This piece closes the far end of a stacked forklift valve and sends idling oil back the way it came. Positions are (y, z) in mm on the joint face, with z up from the mounting plane.

- Oil arrives through an opening 21 wide, from z = 28 to 50.5, and leaves by a 24 × 8 slot at (0, 20). Flow is 75 L/min, at up to 34 bar.
- It must close two holes at 207 bar: 12 diameter at (7.6, 60.5) and 13 diameter at (−10.5, 61).
- The neighbour holds a 70.2 outer diameter O-ring, centred at (0, 42), in a groove 4.8 wide that drains to the 24 × 8 slot.
- Three tie rods pull with 52 kN in all: 9.5 diameter at (0, 84.5), 7.9 at (±32.5, 14).
- One M10 bolt holds it to an unmachined bracket, drilled to suit.
- Later valves may want an outlet port and a cartridge here; leave sites for them.
- 2,000 a year, outdoors, painted.

Oil has to enter, turn and leave through the same face, so the cover is an iron sand casting with a cored chamber. The chamber is a disc of 24.5 mm radius, from 9 to 32 mm behind the face. Its mouth, 24 mm wide from z = 16 to 50, takes in both openings but for their outer corners and 0.5 mm at the top.

The neighbour's opening ends 4 mm below the two high-pressure holes. That strip of ground face seals them from it, and 9 mm of solid iron backs it. Toward the O-ring's groove the 13 mm hole has only 2.1 mm of face, but what seeps across drains to the slot, so the ring holds return pressure only. The face has no groove, as the O-ring sits in the neighbour.

The nuts bear on spot faces 32 mm behind the joint. A single foot, 14 mm high with a 10.5 mm hole, reaches out beside one lower rod. A block on top and a stepped lug at its side are the sites for an outlet and a cartridge, and the core already branches toward the outlet. The outside parts 8 mm behind the face, with 2.5° of draft on the barrel. The lug can't leave the sand that way: its axis lies 27 mm behind the face, so a flat parting would leave its front 14 mm undercut. On that side of the block the parting therefore steps back to 27 mm, and the block's side and the lug's ends have 1.5° of draft both ways from there.

CAD program (CadQuery, mm):

```python
"""End cover."""

import math
import cadquery as cq

PITCH = 40
HALF, END, TOP = PITCH / 2, 70, 93
STOCK, DRAFT, PRINT = 2, 1.5, 20
PAD_Z, PAD_R = 42, 39
UPPER_ROD, UPPER_HOLE = (0, 84.5), 10.3
LOWER_RODS, LOWER_HOLE, ROD_BOSS_R = [(-32.5, 14), (32.5, 14)], 8.5, 9.5
BORE_Z = 40
CORE_R = 1.8
UPPER_SPOT_D = 21
LOWER_SPOT_D = 18
FOOT_Y = 55
FOOT_END = 64
FOOT_H = 14
FOOT_HOLE = 10.5
COVER_PARTING, FLANGE_T, COVER_L, BARREL_R, BARREL_DRAFT, COVER_NUT_X = 8, 10.5, 42, 34, 2.5, 32
COVER_RIB_W, COVER_FOOT, COVER_FOOT_X = 21, (21, 29), 12
BLOCK_Y, BLOCK_TOP, BLOCK_BOTTOM, BLOCK_R = (12, 45), 94.5, 46, 15
LUG, LUG_STEPS = (27, 74), [(14, 54), (11, 65)]  # radius and end of each step
TURN_MOUTH, TURN_X, TURN_R, TURN_BRANCH = ((-12, 12), (16, 50)), (9, 32), 24.5, ((21, 62), (29, 76), 17)


def polygon(*points):
    return cq.Sketch().polygon([*points, points[0]])


def oblong(ys, zs, radius):
    outline = polygon((ys[0], zs[0]), (ys[1], zs[0]), (ys[1], zs[1]), (ys[0], zs[1]))
    return outline.vertices().fillet(radius).reset()


def drafted(outline, parting, *ends, angle=DRAFT):
    """An outline seen along the rods, drawn from the parting plane to each end, with draft."""
    plane = cq.Workplane("YZ", origin=(parting, 0, 0))
    halves = [plane.placeSketch(outline).extrude(end - parting, taper=angle) for end in ends]
    body = halves[0]
    for half in halves[1:]:
        body = body.union(half)
    return body


def joint_outline(pad_r, rib_w, rib_top):
    """A disc with a boss for each tie rod, seen along the rods."""
    return (
        cq.Sketch()
        .push([(0, PAD_Z)]).circle(pad_r).reset()
        .push([(0, (PAD_Z + rib_top) / 2)]).rect(rib_w, rib_top - PAD_Z).reset()
        .push(LOWER_RODS).circle(ROD_BOSS_R).reset()
        .clean()
        .vertices("not >Y").fillet(7).reset()
        .vertices(">Y").fillet(rib_w / 3).reset()
    )


def rod_holes():
    upper = cq.Workplane("YZ").pushPoints([UPPER_ROD]).circle(UPPER_HOLE / 2).extrude(2 * PITCH, both=True)
    lower = cq.Workplane("YZ").pushPoints(LOWER_RODS).circle(LOWER_HOLE / 2).extrude(2 * PITCH, both=True)
    return upper.union(lower)


def nut_seats(x, way):
    plane = cq.Workplane("YZ", origin=(x, 0, 0))
    upper = plane.pushPoints([UPPER_ROD]).circle(UPPER_SPOT_D / 2).extrude(way * HALF)
    lower = plane.pushPoints(LOWER_RODS).circle(LOWER_SPOT_D / 2).extrude(way * HALF)
    return upper.union(lower)


def lug_side(end):
    """All that lies short of end on the lug's side, with draft both ways from the lug's axis, where the parting steps back to."""
    return drafted(oblong((-END, end), (-TOP, 2 * TOP), 2.5), LUG[0], LUG[0] - PITCH, LUG[0] + PITCH)


def cover_casting():
    """The end cover as cast, parted within its flange's thickness and, on the lug's side, at the lug's axis,
    with stock on the joint face, the nut seats and under the foot."""
    taper = math.tan(math.radians(BARREL_DRAFT))
    # Barrel and flange
    half = (
        polygon((1, 0), (COVER_L, 0), (COVER_L, BARREL_R - (COVER_L - COVER_PARTING) * taper),
                (FLANGE_T, BARREL_R - (FLANGE_T - COVER_PARTING) * taper), (FLANGE_T, PAD_R - 0.6), (1, PAD_R - 0.3))
        .vertices(cq.selectors.BoxSelector((2, 1, -1), (COVER_L + 1, PAD_R, 1)))
        .fillet(2)
        .reset()
    )
    casting = (
        cq.Workplane("XY", origin=(0, 0, PAD_Z))
        .placeSketch(half)
        .revolve(360, (0, 0, 0), (1, 0, 0))
        .union(drafted(joint_outline(PAD_R, COVER_RIB_W, BLOCK_TOP - 0.5), COVER_PARTING, -STOCK))
        .union(drafted(joint_outline(BARREL_R, COVER_RIB_W, BLOCK_TOP - 0.5), COVER_PARTING, COVER_NUT_X + 1.5,
                       angle=BARREL_DRAFT))
    )
    # Block and lug are drawn a little long, and cut to their draft from the lug's axis
    block = drafted(oblong((0, BLOCK_Y[1] + 1), (BLOCK_BOTTOM, BLOCK_TOP), 2.5), COVER_PARTING, -STOCK, COVER_L)
    block = block.intersect(lug_side(BLOCK_Y[1]))
    plan = (
        polygon((-STOCK, -1), (COVER_NUT_X - 1, -1), (COVER_NUT_X - 1, BLOCK_Y[0] - 1), (COVER_L + 1, BLOCK_Y[0] + 0.5),
                (COVER_L + 1, BLOCK_Y[1] + 0.5), (-STOCK, BLOCK_Y[1] + 0.5))
        .vertices(cq.selectors.NearestToPointSelector((-STOCK, BLOCK_Y[1] + 0.5, 0)))
        .fillet(BLOCK_R + STOCK)
        .reset()
    )
    casting = casting.union(block.intersect(cq.Workplane("XY").placeSketch(plan).extrude(2 * TOP)))
    for radius, end in LUG_STEPS:
        step = (
            cq.Workplane("XZ", origin=(0, end + 0.1, 0))
            .moveTo(*LUG)
            .circle(radius)
            .extrude(end - BLOCK_Y[1] + 5)
            .faces(">Y").edges().fillet(1.5)
            .intersect(lug_side(end))
        )
        casting = casting.union(step)
    # Foot, flat under the washer of an M10 bolt, and blended into the lower rod's boss
    rod_y = LOWER_RODS[0][0]
    plan = (
        polygon((1, rod_y), (1, -FOOT_END - 0.5), (COVER_FOOT[0], 0.2 - FOOT_END), (COVER_FOOT[1], rod_y))
        .vertices("<Y").fillet(COVER_PARTING - 1).reset()
        .vertices(cq.selectors.NearestToPointSelector((COVER_FOOT[0], -FOOT_END, 0))).fillet(13).reset()
    )
    foot = cq.Workplane("XY", origin=(0, 0, -2 * STOCK)).placeSketch(plan).extrude(3 * FOOT_H)
    side = (
        polygon((-END, -STOCK), (rod_y - 1, -STOCK), (rod_y - 1, 22), (rod_y - 4, 22), (rod_y - 10, FOOT_H), (-END, FOOT_H))
        .vertices(cq.selectors.NearestToPointSelector((rod_y - 10, FOOT_H, 0)))
        .fillet(4.5)
        .reset()
    )
    return casting.union(foot.intersect(drafted(side, COVER_PARTING, 0, COVER_L)))


def cover_core():
    # The chamber that turns the centre flow into the return gallery, with its branch to the unused outlet site
    centre, tip, width = TURN_BRANCH
    dy, dz = tip[0] - centre[0], tip[1] - centre[1]
    depth = TURN_X[1] - TURN_X[0]
    branch = (
        cq.Workplane("YZ", origin=(TURN_X[0], *centre))
        .slot2D(2 * math.hypot(dy, dz) + width, width, math.degrees(math.atan2(dz, dy)))
        .extrude(depth)
    )
    chamber = (
        cq.Workplane("YZ", origin=(TURN_X[0], 0, BORE_Z))
        .circle(TURN_R)
        .extrude(depth)
        .union(branch)
        .edges("|X")
        .edges(cq.selectors.BoxSelector((TURN_X[0], 0, BORE_Z + 1), (TURN_X[1], TURN_R, BORE_Z + TURN_R)))
        .fillet(4)
        .faces("|X").edges().fillet(CORE_R)
    )
    mouth = (
        cq.Workplane("YZ", origin=(-STOCK - PRINT, 0, 0))
        .placeSketch(oblong(*TURN_MOUTH, 7))
        .extrude(STOCK + PRINT + TURN_X[0] + 5)
        .faces("|X").edges().fillet(CORE_R)
    )
    return mouth.union(chamber)


foot_hole = (
    cq.Workplane("XY")
    .moveTo(COVER_FOOT_X, -FOOT_Y)
    .circle(FOOT_HOLE / 2)
    .extrude(3 * FOOT_H / 2, both=True)
)

result = (
    cover_casting()
    .intersect(cq.Workplane("XY").box(2 * PITCH, 3 * END, 2 * TOP, centered=(False, True, False)))
    .cut(cover_core())
    .cut(rod_holes())
    .cut(nut_seats(COVER_NUT_X, 1))
    .cut(foot_hole)
)
```
